A small camera is held to a nylon disc by a hollow stem, and we need the nut for it. Technicians tighten and loosen it by hand, without tools, to about 0.5 N m.

Datum: the disc's rear face, on which the nut bears. The stem is aluminium, M10 x 1.5, and stands 9 mm out of a 10.6 mm hole, with a 1 mm chamfer at its end. A soft gasket on the disc's other side keeps some tension in the thread.

The camera's lead, 2.8 mm thick with a 5 x 2.8 mm plug, leaves through the stem and must run on through the nut without a sharp edge. There is 30 mm of free length behind the disc, inside a 55 mm opening, and the nut is brought in from the side. It lives in a closed tube with some salt damp. 25 a year, no tooling budget.

The nut sits on an aluminium stem in salt damp, so I make it in PA12, which cannot set up corrosion between two metals. The nut is sintered with an 8.5 mm bore, then tapped M10, because a sintered thread would be rough.

At 0.5 N m the clamp force is about 0.5 / (0.2 x 0.010) = 250 N. Eight millimetres of full thread give over 100 mm² of nylon in shear, so about 2 MPa, and no metal insert is needed. The 17 mm base bears on about 140 mm² round the hole, again about 2 MPa.

Two wings, 26 mm across, 3.2 mm thick and 9 mm high, give fingers their grip. The body tapers to 11.5 mm at the top, 12.5 mm up. The thread is tapped 11.3 mm deep, past the stem's end, and a 0.6 mm chamfer at the mouth protects the lead.

The part in FreeCAD (millimetres):

```python
"""Wing nut. Bears on z = 0; the camera's lead runs through it."""

import FreeCAD as App
import Part
from FreeCAD import Vector

STEM_D = 10
STEM_PITCH = 1.5
NUT_PROFILE = [(8.5, 0), (8.5, 5.5), (7.3, 9.8), (6.4, 11.8), (5.75, 12.5)]  # radius, height
NUT_BORE = STEM_D - STEM_PITCH
WING_SPAN, WING_T, WING_H, NUT_MOUTH = 26, 3.2, 9, 0.6

height = NUT_PROFILE[-1][1]
points = [Vector(0, r, z) for r, z in [(0, 0), *NUT_PROFILE, (0, height), (0, 0)]]
nut = Part.Face(Part.makePolygon(points)).revolve(Vector(0, 0, 0), Vector(0, 0, 1), 360)

wings = Part.makeBox(WING_T, WING_SPAN, WING_H, Vector(-WING_T / 2, -WING_SPAN / 2, 0))
corners = [
    e for e in wings.Edges
    if abs(e.CenterOfMass.z - WING_H) < 1e-4 and abs(abs(e.CenterOfMass.y) - WING_SPAN / 2) < 1e-4
]
wings = wings.makeFillet(WING_H / 2, corners)

nut = nut.fuse(wings).removeSplitter()
nut = nut.cut(Part.makeCylinder(NUT_BORE / 2, height))
rims = [e for e in nut.Edges if abs(e.CenterOfMass.z - height) < 1e-4]
nut = nut.makeChamfer(NUT_MOUTH, [min(rims, key=lambda e: e.Length)])

result = nut
Part.show(result)
```
